A toy foam-dart launcher rides on the back of a child's prosthetic hand. Your part is its body. Coordinates start at the wrist axis: x forward, y across, z up.

The palm's roof is flat at z 36.2. Across it runs a dovetail rail centred on x 20, 40 long, 22 wide at the top (z 39.5) and 18.8 at the neck. A slot from x 19 to 24.7 runs through the rail's whole length, open at the top and both ends and down to z 36. The body must go on and off without tools, one way round only. Ahead of x 65 the finger knuckles sweep up to z 38.3; behind x −9 the drive rod needs everything below z 39.5.

A carriage with an undercut foot, 10.8 wide below and 7.2 at the neck, is drawn to x −21.6 and shoots forward some 80 mm. A 90 × 3 rubber band of 10 N drives it, looped over this body on both sides. A soft rubber block, 10 × 12 × 5, is available to stop it. A countersunk 3 × 8 screw for plastics, driven from below, must keep the carriage from leaving at the rear. For these two, the carriage's foot has a toe in front, 6.5 long and up to z 45.2, and a slot below, 3.8 wide and open at the rear. Overall width may reach 120.

The kick of a shot runs along x and the rail runs across, so the dovetail's flanks take it. The catch then has only to stop the body sliding sideways. It is a printed prong, 4 mm thick and 35.5 mm long, with a small barb that hooks behind the rail. It sits off the rail's middle, so the body fits one way only.

The groove is 11.4 mm wide inside and 7.8 at its lips, and ends at x 77. The band can store 10 × 0.08/2 = 0.4 J, so the rubber block lies in a pocket behind that end. The pocket has a 1.7 mm floor, which carries the rubber and ties the 2.2 mm wall in front of it. The rubber is squeezed in through a hole in the floor.

Knobs 90 mm apart suit the band, with lips on the outside to hold it. I print the body in PLA, groove upward, with supports under its front, the arms and the tail.

The part in CadQuery (millimetres):

```python
"""Launcher."""

import math
import cadquery as cq

DOVETAIL_GAP = 0.2
SCREW_D, SCREW_LENGTH, SCREW_CLEAR, SCREW_HEAD_D, SCREW_HEAD_H = 3, 8, 3.4, 6.72, 1.86  # countersunk, for plastics; its head is sized as in ISO 10642
PILOT = 0.85  # the stop screw forms its own thread in a hole of this share of its size, and so stays put
PALM_REAR = -8.8
PALM_TOP = 36.2
RAIL_X, RAIL_Y, RAIL_TOP, RAIL_HALF, RAIL_NECK = 20, (-20, 20), 39.5, 11, 9.4  # the launcher's dovetail, across the line of the shot
PRONG_X, PRONG_Y, PRONG_T, PRONG_TOP = 22.5, (-4, 31.5), 4, 39.1  # its catch, off the rail's middle so that it goes on one way only
PRONG_GAP = 1
DETENT, DETENT_LENGTH, DETENT_PLAY = 0.7, 4, 0.3  # the barb's depth and length, and the travel left when it clicks
BEAM_REAR, BEAM_FRONT, BEAM_TOP, BEAM_SHOULDER, BEAM_UNDER = -21.6, 89.2, 47.4, 43.3, 38.9
BEAM_HALF, BEAM_TOP_HALF = 10, 6.5
GROOVE_END, GROOVE_HALF, GROOVE_WIDE, GROOVE_LIP, GROOVE_FLOOR = 77, 3.9, 5.7, 1.3, 41.6
BASE_UNDER, BASE_TOP = 36.5, 41.4
BASE_EDGE = [(PALM_REAR, 32.8), (13, 29.3), (31.5, 26.5), (41.6, 20.5), (48.8, BEAM_HALF)]
BASE_POCKETS = [((-6, 6.8), (-27, -6)), ((-6, 6.8), (6, 27)), ((33, 42), (-17, 17))]  # in its underside
EAR_EDGE, EAR_TIP_Z = [(-20.8, BEAM_HALF), (-19.6, 15), (-15.5, 19.8), (PALM_REAR, 22)], 41.4
BOW_ROOT, BOW_HEEL, BOW_TIP, BOW_TIP_Z = (65, 11), (75.2, 47.6), (79.8, 51.4), 43.1
BOW_POCKET = [(68.2, 12.9), (80.9, 12.9), (80.9, 15), (86.7, 15), (86.7, 45), (77.5, 45)]
KNOB, KNOB_R, KNOB_LAND_R, KNOB_WAIST, KNOB_TOP = (83, 45.2), 3.7, 5.8, 47.8, 52.7
KNOB_HEAD = [(5.2, 0.8), (5.9, 7.4), (1.6, 7.6), (-2, 7), (-4.2, 4.8), (-5.3, 0.6), (-4, -3.2), (-0.3, -4.5), (3.4, -3)]
STOP_SCREW_AT = (-4.5, 0, 36.6)
BUFFER, BUFFER_TOP = (10, 12, 5), 45.6  # soft rubber behind the groove's end stops a shot gently, to spare the carriage
BUFFER_ROOM, BUFFER_CORNER = 2.5, 1.5  # its pocket: room to bulge on each side, and radius of the corners
BUFFER_MOUTH, BUFFER_MOUTH_R = (7, 14), 2.5  # the rubber is squeezed in through this hole in the pocket's floor


def faceted(rings):
    """A solid of flat triangles between rings that have the same number of corners."""
    polygons = [rings[0][::-1], rings[-1]]
    for a, b in zip(rings, rings[1:]):
        for k in range(len(a)):
            polygons += [(a[k - 1], a[k], b[k]), (a[k - 1], b[k], b[k - 1])]
    faces = [cq.Face.makeFromWires(cq.Wire.makePolygon([cq.Vector(*p) for p in polygon], close=True)) for polygon in polygons]
    return cq.Workplane(obj=cq.Solid.makeSolid(cq.Shell.makeShell(faces)))


def block(xs, ys, zs):
    size = [b - a for a, b in (xs, ys, zs)]
    return cq.Workplane("XY", origin=(xs[0], ys[0], zs[0])).box(*size, centered=False)


def prism_x(points, xs):
    return cq.Workplane("YZ", origin=(xs[0], 0, 0)).polyline(points).close().extrude(xs[1] - xs[0])


def prism_y(points, ys):
    return cq.Workplane("XZ", origin=(0, ys[1], 0)).polyline(points).close().extrude(ys[1] - ys[0])


def prism_z(points, zs):
    return cq.Workplane("XY", origin=(0, 0, zs[0])).polyline(points).close().extrude(zs[1] - zs[0])


def both_sides(points):
    """A section across the hand from its half, as (y, z)."""
    return points + [(-y, z) for y, z in reversed(points)]


def rail_outline(gap):
    """The dovetail between palm and launcher, as (x, z)."""
    neck, wide, ease = RAIL_NECK + gap, RAIL_HALF + gap, 0.4 * gap
    half = [(neck, PALM_TOP - 2), (neck, BASE_UNDER + 0.4 - ease), (wide, RAIL_TOP - 0.8 - ease), (wide, RAIL_TOP + gap)]
    return [(RAIL_X + w, z) for w, z in both_sides(half)]


def groove_outline(gap, top):
    """The launcher's undercut groove, or with a gap the carriage's foot, as (y, z)."""
    lip = BEAM_TOP - GROOVE_LIP - 0.4 * gap
    return both_sides([(GROOVE_WIDE - gap, GROOVE_FLOOR + gap / 2), (GROOVE_WIDE - gap, lip - (GROOVE_WIDE - GROOVE_HALF)),
                       (GROOVE_HALF - gap, lip), (GROOVE_HALF - gap, top)])


def detent_outline(catch, base, out):
    """A barb on a leaf's face, toward out (1 or -1), as (y, out): square at catch, with a ramp that leads it in."""
    crest, end = base + out * (DETENT + DOVETAIL_GAP), catch + DETENT_LENGTH
    return [(catch, base - out), (catch, crest), (catch + 1, crest), (end, base), (end, base - out)]


tail_under = RAIL_TOP + DOVETAIL_GAP
bow = (
    cq.Workplane("XY", origin=(0, 0, BEAM_UNDER))
    .moveTo(BOW_ROOT[0], 0)
    .lineTo(BEAM_FRONT, 0)
    .lineTo(BEAM_FRONT, BOW_TIP[1])
    .lineTo(*BOW_TIP)
    .tangentArcPoint(BOW_HEEL, relative=False)
    .lineTo(*BOW_ROOT)
    .close()
    .extrude(BEAM_TOP - BEAM_UNDER)
    .cut(prism_x([(BEAM_TOP_HALF, BEAM_TOP), (BOW_TIP[1], BOW_TIP_Z), (BOW_TIP[1], BEAM_TOP)], (BOW_ROOT[0], BEAM_FRONT)))
)
knob_land = cq.Workplane("XY", origin=(*KNOB, BASE_TOP)).circle(KNOB_LAND_R).extrude(10)
bow = bow.cut(prism_z(BOW_POCKET, (BASE_TOP, BASE_TOP + 10)).cut(knob_land))

# Knob for the band, with its lip toward the outside
x, y = KNOB
neck = [(x + KNOB_R * u / math.hypot(u, v), y + KNOB_R * v / math.hypot(u, v)) for u, v in KNOB_HEAD]
head = [(x + u, y + v) for u, v in KNOB_HEAD]
bow = bow.union(faceted([[(*p, z) for p in ring] for ring, z in ((neck, BASE_TOP), (neck, KNOB_WAIST), (head, KNOB_TOP - 0.6), (head, KNOB_TOP))]))

base = (
    cq.Workplane("XY", origin=(0, 0, BASE_UNDER))
    .moveTo(*BASE_EDGE[0])
    .lineTo(*BASE_EDGE[1])
    .spline(
        BASE_EDGE[2:],
        tangents=[(BASE_EDGE[1][0] - BASE_EDGE[0][0], BASE_EDGE[1][1] - BASE_EDGE[0][1]), (1, -2.2)],
        includeCurrent=True,
    )
    .lineTo(BASE_EDGE[-1][0], 0)
    .lineTo(PALM_REAR, 0)
    .close()
    .extrude(BASE_TOP - BASE_UNDER)
)

# Ear that shields the rod
ear = (
    cq.Workplane("XY", origin=(0, 0, tail_under))
    .moveTo(*EAR_EDGE[0])
    .spline(EAR_EDGE[1:], includeCurrent=True)
    .lineTo(PALM_REAR, BEAM_HALF)
    .close()
    .extrude(BEAM_SHOULDER - tail_under)
    .cut(prism_x([(BEAM_HALF, BEAM_SHOULDER), (EAR_EDGE[-1][1] + 1, EAR_TIP_Z), (EAR_EDGE[-1][1] + 1, BEAM_SHOULDER)], (BEAM_REAR, PALM_REAR)))
)
half = base.union(ear).union(bow)

launcher = (
    prism_x(both_sides([(BEAM_HALF, BEAM_UNDER), (BEAM_HALF, BEAM_SHOULDER), (BEAM_TOP_HALF, BEAM_TOP)]), (BEAM_REAR, BOW_ROOT[0]))
    .cut(block((BEAM_REAR, PALM_REAR), (-BEAM_HALF, BEAM_HALF), (BEAM_UNDER, tail_under)))
    .union(half)
    .union(half.mirror("XZ"))
    .cut(prism_x(groove_outline(0, BEAM_TOP + 1), (BEAM_REAR - 1, GROOVE_END)))
)

# Dovetail, and a prong that hooks behind the rail; 4 N rearward on its tip, at the base's far edge, frees it
stop, prong_x, prong_z = RAIL_Y[0] - 0.1, (PRONG_X - PRONG_T / 2, PRONG_X + PRONG_T / 2), (BASE_UNDER, PRONG_TOP)
prong = block(prong_x, PRONG_Y, prong_z).edges("|Z and >Y").fillet(1.2)
launcher = (
    launcher
    .cut(prism_y(rail_outline(DOVETAIL_GAP), (stop, 50)))
    .cut(block((PRONG_X - PRONG_T, PRONG_X + PRONG_T), (PRONG_Y[0], 50), (PRONG_TOP, PRONG_TOP + PRONG_GAP)))
    .union(block(prong_x, (stop, PRONG_Y[0]), (BASE_UNDER, BASE_TOP)))
    .union(prong)
    .union(prism_z([(x, y) for y, x in reversed(detent_outline(RAIL_Y[1] + DETENT_PLAY, prong_x[1], 1))], prong_z))
)

for xs, ys in BASE_POCKETS:
    launcher = launcher.cut(block(xs, ys, (BASE_UNDER, BEAM_UNDER)))

# Pocket of the buffer, which is glued by its front end. The floor carries it and ties the wall that takes the shot
floor = BUFFER_TOP - BUFFER[2]
buffer_half = BUFFER[1] / 2 + BUFFER_ROOM
buffer_pocket = (
    block((GROOVE_END, GROOVE_END + BUFFER[0]), (-buffer_half, buffer_half), (floor, BUFFER_TOP))
    .edges("|Z")
    .fillet(BUFFER_CORNER)
)
buffer_mouth = (
    block((GROOVE_END, GROOVE_END + BUFFER_MOUTH[0]), (-BUFFER_MOUTH[1] / 2, BUFFER_MOUTH[1] / 2), (BEAM_UNDER, floor))
    .edges("|Z")
    .fillet(BUFFER_MOUTH_R)
)
launcher = launcher.cut(buffer_pocket).cut(buffer_mouth)

# Seat of the stop screw
head_r, clear_r = SCREW_HEAD_D / 2, SCREW_CLEAR / 2
countersink = (
    cq.Workplane("XZ", origin=STOP_SCREW_AT)
    .polyline([(0, -3), (head_r + 0.1, -3), (head_r + 0.1, -0.1), (clear_r, head_r - clear_r), (clear_r, SCREW_HEAD_H), (0, SCREW_HEAD_H)])
    .close()
    .revolve(360, (0, 0), (0, 1))
)
pilot_hole = cq.Workplane("XY", origin=STOP_SCREW_AT).circle(PILOT * SCREW_D / 2).extrude(SCREW_LENGTH)
launcher = launcher.cut(countersink).cut(pilot_hole)

result = launcher
```
